At each end of a servo motor's magnet rotor we need a piece from which metal can be removed for balancing. It also supports the end of the thin sleeve over the magnets. Two a motor, 24,000 a year.

Datum: the end face of the rotor's steel core, on the shaft axis. The shaft seat is 28.04 mm across. The magnets reach a diameter of 50.3 mm and end 0.1 mm short of the datum. The stainless sleeve has a 50.5 mm bore, runs 2.5 mm past the datum and is bonded on. It is slid on over the rear piece after the rotor is assembled.

Up to 4 mm of length is free at each end; the shaft's collar in front will be placed to suit. The piece must not short-circuit the magnets' field. It turns at 3000 rpm and may reach 120 °C. It can be heated to 200 °C for fitting.

Steel would bridge the magnets' ends, so the ring is aluminium 6061-T6. It is turned from thick tube and parted off, which wastes little metal on the 28 mm bore.

The bore is 0.04 mm smaller than the shaft. At 200 °C it opens by about 0.12 mm and drops on freely. At 120 °C aluminium outgrows the steel shaft by about 0.03 mm, so little or no grip is left once tolerances are counted, and the bonded sleeve then holds the ring.

The outside is 50.4 mm, which leaves 0.05 mm all round for adhesive under the sleeve. A thickness of 3 mm supports the whole 2.5 mm lap and leaves 0.5 mm beyond it. A 0.3 mm chamfer on the outer edge leads the sleeve on; the bore has one of 0.5 mm.

Between the two chamfers lie 10.4 mm of plain face, most of it free for balancing cuts.

The model, in OpenSCAD:

```openscad
// Balance ring.

$fn = 180;

LEAD_IN = 0.5;
CORE_SEAT_D = 28;
BALANCE_D = 50.4;
BALANCE_T = 3;
BALANCE_EDGE = 0.3;

// Ring with its top edges chamfered: lead_in at the bore, edge at the rim
module ring(outside, inside, height, lead_in, edge) {
    rotate_extrude()
        polygon([
            [inside / 2, 0],
            [outside / 2, 0],
            [outside / 2, height - edge],
            [outside / 2 - edge, height],
            [inside / 2 + lead_in, height],
            [inside / 2, height - lead_in]
        ]);
}

ring(BALANCE_D, CORE_SEAT_D, BALANCE_T, LEAD_IN, BALANCE_EDGE);
```
